- The driven half of a hollow robot thigh, with 500 mm between hip (x = 0) and knee.
- A matching half closes it at z = 0. This half lies toward -z.
- Hip drive: output face at z = -19; six M5 threads on a 23 mm radius, at 0°, 180° and ±40° from each; a 5 mm dowel at 90°, 4 mm proud; a 28 mm boss 2 mm high, a ring with a 21 mm bore in which nothing stands more than 0.5 mm proud. Peak 204 N m.
- Inside runs a link from z = -0.5 to -8.5: 20 mm wide, with eyes of 37 mm radius at both ends. Every point of it moves on a circle of 17 mm radius.
- At hip and knee a flanged bush, 14 mm outside and 8 mm long, supports a crank pin; its flange rests at z = -10. The knee's pin goes right through.
- Cold and wet. Build four yearly.

The moving link draws the outline. Its eyes sweep 37 + 17 = 54 mm and its bar 10 + 17 = 27 mm. Adding 0.5 mm of clearance, then the bosses for the M3 screws round the rim, gives ends of 61 mm radius and a bar 68 mm wide.

The cavity is 10 mm deep. Below it, crossed ribs stand on a 2.5 mm skin. If this half took all 204 N m alone, with the ribs ignored, the bar would see about 204,000 × 34/140,000 = 50 MPa at a pair of rim screws.

The hip is the harder spot. Six counterbored M5 screws clamp just 5 mm of metal, and at 7 kN preload each head presses with about 210 MPa. That is why it is 7075. A boss there holds the bush, and spokes tie it to the rim. Two 3 mm dowels align the closing half.

I mill the inside, the seats and the outline in one set-up, which keeps both bush bores true to each other. The outside follows with the part taped to a plate.

CAD program (CadQuery, mm):

```python
"""Long thigh base."""

from math import cos, hypot, radians, sin, sqrt
import cadquery as cq

LENGTH = 500
PITCH = 0.5  # M3
CLEAR = {3: 3.4, 5: 5.5}
HEAD_ROOM = {3: 6, 5: 8.8}  # counterbores for ISO 4762
SLIP = 0.015  # play on the radius of a dowel's slip fit
CORNER = 4.2  # milled inside corners
OUTPUT_BOLT_R = 23
OUTPUT_SPREAD = 40
OUTPUT_DOWEL = 5
DOWEL_IN = 6
PILOT_R = 14
PILOT_DEPTH = 2.5
HUB_R = 27.5
GRIP = 5  # metal under the head of each output screw
THIGH_R, THIGH_WALL, THIGH_SKIN, THIGH_EDGE, NECK_BLEND = 61, 3, 2.5, 3, 15
THIGH_W = 68
BASE_T = 19
HIP_SCREW_ANGLES, KNEE_SCREW_ANGLES = (-80, -48, 48, 80), (-105, -35, 35, 105)
RIB_Z = 10
RIM_IN = 4
BOSS_R = 2.5
WELL_R = 53
THIGH_SEAT = 14
BUSH_R = 7
BUSH_L = 8
BUSH_BOSS_R = 18


def polar(radius, angle, about=(0, 0)):
    return (about[0] + radius * cos(radians(angle)), about[1] + radius * sin(radians(angle)))


def above(z):
    return cq.Workplane("XY", origin=(0, 0, z))


def below(z):
    """Looks down: its y runs against the piece's."""
    return cq.Workplane(cq.Plane((0, 0, z), (1, 0, 0), (0, 0, -1)))


def lattice(x0, x1, half, bays, depth, rib=3):
    """The pockets between crossed ribs, in a strip."""
    def at(k, side):
        return (x0 + (x1 - x0) * k / bays, side * (half + rib / 2))

    cells = [[at(0, -1), at(0.5, 0), at(0, 1)], [at(bays, 1), at(bays - 0.5, 0), at(bays, -1)]]
    cells += [[at(k, -1), at(k + 0.5, 0), at(k, 1), at(k - 0.5, 0)] for k in range(1, bays)]
    cells += [[at(k, side), at(k + 1, side), at(k + 0.5, 0)][::-side] for k in range(bays) for side in (-1, 1)]
    return [
        above(0).polyline(cell).close().offset2D(-rib / 2).extrude(-depth).edges("|Z").fillet(CORNER)
        for cell in cells
    ]


def spoked_well(bore, radius, depth, x=0):
    """Four pockets round a boss."""
    return (
        above(0).center(x, 0).circle(radius).circle(bore).extrude(-depth)
        .cut(above(0).center(x, 0).rect(3 * radius, 4).extrude(-depth))
        .cut(above(0).center(x, 0).rect(4, 3 * radius).extrude(-depth))
        .edges("|Z").fillet(CORNER)
    )


def dog_bone(length, radius, width, blend):
    half = width / 2
    # the blend leaves the bar at x and meets the round end at (u, v)
    x = sqrt((radius + blend) ** 2 - (half + blend) ** 2)
    u, v = x * radius / (radius + blend), (half + blend) * radius / (radius + blend)
    return (
        above(0)
        .moveTo(x, half)
        .lineTo(length - x, half)
        .tangentArcPoint((length - u, v), relative=False)
        .threePointArc((length + radius, 0), (length - u, -v))
        .tangentArcPoint((length - x, -half), relative=False)
        .lineTo(x, -half)
        .tangentArcPoint((u, -v), relative=False)
        .threePointArc((-radius, 0), (u, v))
        .tangentArcPoint((x, half), relative=False)
        .close()
    )


knee = (LENGTH, 0)
rim_y = THIGH_W / 2 - RIM_IN
OUTPUT_BOLTS = [polar(OUTPUT_BOLT_R, way + k * OUTPUT_SPREAD) for way in (0, 180) for k in (-1, 0, 1)]
OUTPUT_PIN = (0, OUTPUT_BOLT_R)
rim_screws = [(x, side * rim_y) for x in (76, 163, 250, 337, 424) for side in (-1, 1)]
rim_screws += [polar(THIGH_R - RIM_IN, a, knee) for a in KNEE_SCREW_ANGLES]
hip_screws = [polar(THIGH_R - RIM_IN, a) for a in HIP_SCREW_ANGLES]
rim_dowels = [(100, -rim_y), (LENGTH - 100, rim_y)]
bosses = rim_screws + hip_screws + rim_dowels


def at_boss(edge):
    c = edge.Center()
    return any(hypot(c.x - x, c.y - y) < BOSS_R + 0.1 for x, y in bosses)


# the room inside the wall, with a boss round each hole in the rim
room = dog_bone(
    LENGTH, THIGH_R - THIGH_WALL, THIGH_W - 2 * THIGH_WALL, NECK_BLEND + THIGH_WALL
).extrude(-RIB_Z)
for x, y in bosses:
    outward = cq.Plane((x, y, 0), (0, y, 0), (0, 0, 1))
    room = room.cut(cq.Workplane(outward).circle(BOSS_R).extrude(-RIB_Z))
room = room.edges("|Z").filter(at_boss).fillet(CORNER)

base = (
    dog_bone(LENGTH, THIGH_R, THIGH_W, NECK_BLEND).extrude(-BASE_T)
    .faces("<Z").edges().fillet(THIGH_EDGE)
    .cut(room)
)
for pocket in lattice(WELL_R + 4, LENGTH - THIGH_R - 4, THIGH_W / 2 - 2 * RIM_IN, 6, BASE_T - THIGH_SKIN):
    base = base.cut(pocket)

# knee and hip
base = (
    base
    .cut(spoked_well(BUSH_BOSS_R, WELL_R, BASE_T - THIGH_SKIN, LENGTH))
    .cut(spoked_well(HUB_R + 4, WELL_R, BASE_T - 4))
    .cut(above(-BASE_T).circle(PILOT_R).circle(BUSH_R + 2).extrude(PILOT_DEPTH))
    .cut(above(-BASE_T).circle(PILOT_R).extrude(BASE_T - RIB_Z - BUSH_L))
    .cut(above(0).pushPoints([(0, 0), knee]).circle(BUSH_R).extrude(-BASE_T))
)

# rim screws along the bar and round the knee
base = (
    base.copyWorkplane(below(-BASE_T)).pushPoints(rim_screws)
    .cboreHole(CLEAR[3], HEAD_ROOM[3], BASE_T - THIGH_SEAT, BASE_T)
)
# the screws and the dowel of the drive
base = (
    base.copyWorkplane(above(-RIB_Z)).pushPoints(OUTPUT_BOLTS)
    .cboreHole(CLEAR[5], HEAD_ROOM[5], BASE_T - RIB_Z - GRIP, BASE_T - RIB_Z)
)
base = (
    base.copyWorkplane(above(-RIB_Z)).pushPoints([OUTPUT_PIN])
    .hole(OUTPUT_DOWEL + 2 * SLIP, BASE_T - RIB_Z)
)
# the rim's dowels, reamed after a smaller and deeper drill
base = (
    base.copyWorkplane(above(0)).pushPoints(rim_dowels)
    .cboreHole(3 - 0.2, 3, DOWEL_IN, DOWEL_IN + 1)
)
# threads at the hip
base = (
    base.copyWorkplane(above(0)).pushPoints(hip_screws)
    .cboreHole(3 - PITCH, 3, 7.5, 7.5 + 2 * PITCH)
)

result = base
```
